This wall closes the rear of a 40 mm square servo motor and holds its rear bearing. We need 20,000 a year. Datum: shaft axis and the frame's end face, z rearward, leads at −x; mm.

- Frame: bore 36 H6, resin from z = −3.7 (−1.6 within Ø29.6); Ø2 dowel at (17.5, 10), 2.5 proud.
- M2.5 tie bolts: ±(14.5, 14.5).
- M4 mounting heads pass at R23, 135°/315°.
- Bearing: 19 × 6, from z = 2; 30 N radial, 82 N thrust.
- Retainer: M2, R12, 45°/225°.
- Earth screw: M2.5, (0, 13.1).
- Encoder carrier: bore 30.15, seat z = 9.5; M2, R13.3, 135°/315°; Ø1.9 peg, 112°.
- Cap: bore 33.7, gasket z = 5; M2 at ±(−9.2, 16.6); Ø2 dowel (−16.9, −10.6).
- Lead outlet: flat x = −19.75; M2 at y = ±7.3, z = 2; grommet 8.5 × 3.5 at z = 2.4.

It runs at 90 °C, splashed with coolant.

Nearly every neighbour of this wall needs its own seat, and at 20,000 a year a casting gives most of that shape at once. It is die cast in A380, with 2° of draft outside and 4° in the cored recess, and turned only where fit matters.

The spigot is 35.97 mm and 3 mm long, with an O-ring groove. It is turned in one chucking with the 19.03 mm bearing seat, so that the rotor runs true to the frame. The seat leaves room for a bonding film. Behind it, a lip with a 16 mm bore takes the thrust.

Three cored pockets lighten the thick metal round the seat. Each tie bolt has a small O-ring gland at the inner face, since its hole would otherwise lead water under the cap. Two steps, 33.5 and 30 mm, centre cap and encoder carrier. The side is milled flat for the outlet's seal, and the grommet's slot has a chamfered mouth. Two corners are fluted for the mounting screws.

CAD program (FreeCAD, mm):

```python
"""Rear bracket."""

import math
import FreeCAD as App
import Part
from FreeCAD import Vector

M2 = 2.0
M2_5 = 2.5
LEAD_IN, DRILL_POINT = 0.3, 118
CAST_DRAFT = 2.0
CORE_DRAFT = 4.0
BODY = 40.0
BODY_CORNER = 3.5
FLUTE_EDGE = 11.6  # the two fluted corners let a key reach the mounting screws
FLUTE_R = 6.2
FLUTE_LIP = 0.6
FRAME = 39.5
FRAME_Z, FRAME_L = 6.5, 55.5
SPIGOT_L, SPIGOT_WALL, SPIGOT_PLAY = 3.0, 2.0, 0.03
GROOVE_W, GROOVE_DEPTH, GROOVE_LAND = 1.3, 0.78, 0.7
TIE_SPOTS = [(14.5, 14.5), (-14.5, -14.5)]
TIE_CLEAR = 2.7
TIE_BORE = 4.9
TIE_SINK = 1.0
TIE_GLAND = 4.1  # an O-ring on each bolt keeps its hole from leading water under the cap
DOWEL_SPOT = (17.5, 10.0)  # clocks flange and bracket on the frame
CAP_KEY_SPOT = (-16.9, -10.6)  # a third dowel stands in the cap's ledge, so that cap and gasket seat one way only
DOWEL_D = 2.0
DOWEL_IN = 3.5
DOWEL_SLIP = 2.1
DOWEL_ROOM = 3.0
DOWEL_TIGHT = DOWEL_D - 0.02
REAR_BEARING = (6.0, 19.0, 6.0, 10.2)  # 626
REAR_BEARING_Z = 64.0
REAR_SEAT = REAR_BEARING[1] + 0.03  # G7: this ring is bonded
BRACKET_Z = FRAME_Z + FRAME_L
BAND_T, BAND_EDGE, BAND_BEVEL = 5.0, 0.5, 25
BRACKET_FACE = REAR_BEARING_Z - BRACKET_Z
CAP_PILOT_D, CAP_PILOT_TOP = 33.5, 8.5
CARRIER_PILOT_D, BRACKET_TOP = 30.0, 9.5
REAR_SHOULDER_D = 16.0
POCKET_RADII, POCKET_SPAN, POCKET_FLOOR = (11.3, 15.2), 22, 6.5
POCKET_ANGLES = (0, 180, 270)
RETAINER_R, RETAINER_ANGLES = 12.0, (45, 225)
EARTH_R = 13.1
EARTH_ANGLE = 90
WIRE_SLOT_W, WIRE_SLOT_H, WIRE_SLOT_Y, WIRE_SLOT_DEPTH, WIRE_SLOT_LEAD = 8.4, 3.4, -0.4, 6.5, 0.2
POWER_THREAD = 3.1
STATOR_D = 36.0
POST_R = 13.3
POST_ANGLES = (135, 315)
PEG_ROOM = 2.0
PEG_ANGLE = 112
CAP_SCREWS = [(-9.2, 16.6), (9.2, -16.6)]
POWER_Z, POWER_SCREW = 64.0, 7.3

ORIGIN, X_DIR, Z_DIR = Vector(0, 0, 0), Vector(1, 0, 0), Vector(0, 0, 1)


def polar(radius, angle):
    return radius * math.cos(math.radians(angle)), radius * math.sin(math.radians(angle))


def lean(height, draft):
    """How far a drafted face moves over that height."""
    return height * math.tan(math.radians(draft))


def rounded(corners, z):
    """A wire at z through square corners (x, y, radius), listed counter-clockwise."""
    points = [Vector(x, y, z) for x, y, _ in corners]
    arcs = []
    for i, (_, _, radius) in enumerate(corners):
        corner = points[i]
        back = (points[i - 1] - corner).normalize() * radius
        ahead = (points[(i + 1) % len(points)] - corner).normalize() * radius
        arcs.append((corner + back, corner + (back + ahead) * (1 - math.sqrt(0.5)), corner + ahead))
    edges = []
    for i, (start, middle, end) in enumerate(arcs):
        edges.append(Part.Arc(start, middle, end).toShape())
        edges.append(Part.LineSegment(end, arcs[(i + 1) % len(arcs)][0]).toShape())
    return Part.Wire(edges)


def body_outline(inset, z):
    """The body's outline at z, moved inward by the inset."""
    half, flute = BODY / 2 - inset, FLUTE_EDGE - inset
    corners = [(half, half, BODY_CORNER - inset), (-flute, half, FLUTE_LIP - inset),
               (-flute, flute, FLUTE_R + inset), (-half, flute, FLUTE_LIP - inset)]
    return rounded(corners + [(-x, -y, r) for x, y, r in corners], z)


def spigot_section(register):
    """Half section (r, z) of a solid spigot with its O-ring groove, from z = 0 down."""
    outer = (register - SPIGOT_PLAY) / 2
    floor = register / 2 - GROOVE_DEPTH
    steps = [(0, 0), (outer, 0), (outer, GROOVE_LAND), (floor, GROOVE_LAND), (floor, GROOVE_LAND + GROOVE_W), (outer, GROOVE_LAND + GROOVE_W),
             (outer, SPIGOT_L - LEAD_IN), (outer - LEAD_IN, SPIGOT_L), (0, SPIGOT_L)]
    return [(r, -h) for r, h in steps]


def revolved(points):
    """The section through (r, z) points, revolved about z."""
    corners = [Vector(r, 0, z) for r, z in points]
    return Part.Face(Part.makePolygon(corners + corners[:1])).revolve(ORIGIN, Z_DIR, 360)


def pocket_outline(inset, z):
    """The outline of a pocket on +x at z, moved inward by the inset."""
    inner, outer = POCKET_RADII[0] + inset, POCKET_RADII[1] - inset
    middle, end_r, half = (inner + outer) / 2, (outer - inner) / 2, POCKET_SPAN / 2

    def at(radius, angle):
        return Vector(*polar(radius, angle), z)

    tip = at(middle, half) + Vector(*polar(end_r, half + 90), 0)
    other_tip = Vector(tip.x, -tip.y, z)
    return Part.Wire([
        Part.Arc(at(outer, -half), at(outer, 0), at(outer, half)).toShape(),
        Part.Arc(at(outer, half), tip, at(inner, half)).toShape(),
        Part.Arc(at(inner, half), at(inner, 0), at(inner, -half)).toShape(),
        Part.Arc(at(inner, -half), other_tip, at(outer, -half)).toShape(),
    ])


def bracket_pockets():
    """The cored pockets round the bearing, from the inner face."""
    inset = lean(POCKET_FLOOR - BRACKET_FACE, CORE_DRAFT)
    pocket = Part.makeLoft([pocket_outline(0, BRACKET_FACE), pocket_outline(inset, POCKET_FLOOR)], True, True)
    pocket = pocket.makeFillet(0.8, [e for e in pocket.Edges if e.CenterOfMass.z > POCKET_FLOOR - 0.01])
    return [pocket.rotated(ORIGIN, Z_DIR, a) for a in POCKET_ANGLES]


def wire_slot_outline(wall, x):
    """The bracket's slot for the four cores at x, less a wall all round."""
    half, radius = (WIRE_SLOT_W - WIRE_SLOT_H) / 2, WIRE_SLOT_H / 2 - wall
    z = POWER_Z - BRACKET_Z - WIRE_SLOT_Y
    a, b = Vector(x, -half, z + radius), Vector(x, half, z + radius)
    c, d = Vector(x, half, z - radius), Vector(x, -half, z - radius)
    return Part.Wire([
        Part.LineSegment(a, b).toShape(),
        Part.Arc(b, Vector(x, half + radius, z), c).toShape(),
        Part.LineSegment(c, d).toShape(),
        Part.Arc(d, Vector(x, -half - radius, z), a).toShape(),
    ])


def through_hole(diameter, spot):
    return Part.makeCylinder(diameter / 2, SPIGOT_L + BRACKET_TOP + 2, Vector(*spot, -SPIGOT_L - 1))


RETAINER_SCREWS = [polar(RETAINER_R, a) for a in RETAINER_ANGLES]
POST_SPOTS = [polar(POST_R, a) for a in POST_ANGLES]
EARTH_SPOT = polar(EARTH_R, EARTH_ANGLE)
PEG_SPOT = polar(POST_R, PEG_ANGLE)

seat, seat_end = REAR_SEAT / 2, BRACKET_FACE + REAR_BEARING[2]
cap, carrier, parting = CAP_PILOT_D / 2, CARRIER_PILOT_D / 2, BAND_T - BAND_EDGE

band = Part.makeLoft([body_outline(lean(parting, CAST_DRAFT), 0), body_outline(0, parting)], True, True)
bevel = Part.makeLoft([body_outline(0, parting), body_outline(lean(BAND_EDGE, BAND_BEVEL), BAND_T)], True, True)
pilots = revolved([(0, BAND_T), (cap, BAND_T), (cap, CAP_PILOT_TOP - LEAD_IN), (cap - LEAD_IN, CAP_PILOT_TOP), (carrier, CAP_PILOT_TOP),
                   (carrier, BRACKET_TOP - LEAD_IN), (carrier - LEAD_IN, BRACKET_TOP), (0, BRACKET_TOP)])
# the cap screws graze the spigot, so its seam is turned to one of them
seam_angle = math.degrees(math.atan2(CAP_SCREWS[0][1], CAP_SCREWS[0][0]))
spigot = revolved(spigot_section(STATOR_D)).rotated(ORIGIN, Z_DIR, seam_angle)
bracket = band.fuse(bevel).fuse(pilots).fuse(spigot)

# recess through the spigot, pockets and bearing seat
mouth, recess = STATOR_D / 2 - SPIGOT_WALL, SPIGOT_L + BRACKET_FACE
cuts = [Part.makeCone(mouth, mouth - lean(recess, CORE_DRAFT), recess, Vector(0, 0, -SPIGOT_L))]
cuts += bracket_pockets()
cuts.append(revolved([(0, BRACKET_FACE), (seat + LEAD_IN, BRACKET_FACE), (seat, BRACKET_FACE + LEAD_IN), (seat, seat_end), (REAR_SHOULDER_D / 2, seat_end),
                      (REAR_SHOULDER_D / 2, BRACKET_TOP), (0, BRACKET_TOP)]))

for x, y in TIE_SPOTS:
    cuts.append(through_hole(TIE_CLEAR, (x, y)))
    cuts.append(Part.makeCylinder(TIE_BORE / 2, TIE_SINK, Vector(x, y, BAND_T - TIE_SINK)))
    cuts.append(Part.makeCylinder(TIE_GLAND / 2, GROOVE_W, Vector(x, y, 0)))
    cuts.append(Part.makeCone(TIE_GLAND / 2, 0, lean(TIE_GLAND / 2, 90 - DRILL_POINT / 2), Vector(x, y, GROOVE_W)))
for spot in CAP_SCREWS + RETAINER_SCREWS + POST_SPOTS:
    cuts.append(through_hole(M2, spot))
cuts.append(through_hole(M2_5, EARTH_SPOT))
cuts.append(Part.makeCylinder(DOWEL_SLIP / 2, PEG_ROOM, Vector(*PEG_SPOT, BRACKET_TOP - PEG_ROOM)))
cuts.append(Part.makeCylinder(DOWEL_SLIP / 2, DOWEL_ROOM, Vector(*DOWEL_SPOT, 0)))
cuts.append(Part.makeCylinder(DOWEL_TIGHT / 2, DOWEL_IN, Vector(*CAP_KEY_SPOT, BAND_T - DOWEL_IN)))

side_x, side_z = -FRAME / 2, POWER_Z - BRACKET_Z
# flush with the frame, for the outlet's seal
cuts.append(Part.makeBox(BODY - FRAME, BODY, 2 * BAND_T, Vector(side_x - (BODY - FRAME), -BODY / 2, side_z - BAND_T)))
for y in (-POWER_SCREW, POWER_SCREW):
    cuts.append(Part.makeCylinder(M2 / 2, POWER_THREAD, Vector(side_x, y, side_z), X_DIR))
cuts.append(Part.Face(wire_slot_outline(0, side_x)).extrude(X_DIR * WIRE_SLOT_DEPTH))
cuts.append(Part.makeLoft([wire_slot_outline(-WIRE_SLOT_LEAD, side_x), wire_slot_outline(0, side_x + WIRE_SLOT_LEAD)], True, True))

for tool in cuts:
    bracket = bracket.cut(tool)

result = bracket.removeSplitter()
Part.show(result)
```
